- Closes one window in the side of a welded stand that carries a saw's rail, and forms a shallow recess there.
- The window is 1210 mm long and 765 mm high, in a face sheet 6.35 mm thick. The panel meets the sheet's inner side along the top and bottom edges.
- A cross rib stands at each end of the window, 1210 mm apart between faces.
- Some recesses hold electrical mounting plates up to 330 mm high. They need a flat back at least 600 mm high, sunk at least 50 mm below the sheet's outer face.
- A twin panel closes the other side. The stand's middle plane is 108 mm behind the outer face and must stay clear.
- Wet, gritty surroundings; water must not lie in the recess.
- 480 a year.

The panel must join four edges, stay flat between ribs and leave a usable back. I cut it from 4.76 mm S235 and fold it twice; at 480 a year that needs no special tool.

Flanks at 45 degrees lead from the window's edges to a back sunk 65 mm below the outer face. The lower flank sheds water. The back is 648 mm high between bend lines, enough for the 330 mm plates with room for cables.

The two bends also stiffen the sheet lengthways, where a flat one 765 mm high would bow more easily from welding. Their inside radius is 6 mm. The back's inner side stays 38 mm short of the stand's middle plane, so the twin panel fits behind it.

The ends are cut square at 1210 mm and butt against the ribs for welding.

CAD program (CadQuery, mm):

```python
"""Stand panel. X counts outward from the stand's middle plane, Y from the panel's middle, Z up from the stand's foot."""

import math

import cadquery as cq

T5 = 4.76
T6 = 6.35
BEND_R = 6


def mid(size, middle=0):
    return middle - size / 2, middle + size / 2


STAND_TOP = (203.2, 19.05)
STAND_IN = STAND_TOP[0] / 2
STAND_OUT = STAND_TOP[0] / 2 + T6
RECESS_L = 1210
RECESS_ZS = mid(765, 752)
RECESS_X = STAND_OUT - 65
RECESS = [(STAND_IN, RECESS_ZS[0]), (RECESS_X, RECESS_ZS[0] + STAND_IN - RECESS_X), (RECESS_X, RECESS_ZS[1] - STAND_IN + RECESS_X), (STAND_IN, RECESS_ZS[1])]

# The sheet's outer side: square ends on the 45 degree flanges, mitred bends
END = T5 * math.sin(math.radians(45))
MITRE = T5 * math.tan(math.radians(22.5))
OUTER = [
    (STAND_IN - END, RECESS_ZS[0] - END),
    (RECESS_X - T5, RECESS[1][1] - MITRE),
    (RECESS_X - T5, RECESS[2][1] + MITRE),
    (STAND_IN - END, RECESS_ZS[1] + END),
]

result = (
    cq.Workplane("XZ")
    .workplane(offset=-RECESS_L / 2)
    .polyline(RECESS + OUTER[::-1])
    .close()
    .extrude(RECESS_L)
    # inside of the bends
    .edges("|Y and >>X[1]")
    .fillet(BEND_R)
    # outside of the bends
    .edges("|Y and <X")
    .fillet(BEND_R + T5)
)
```
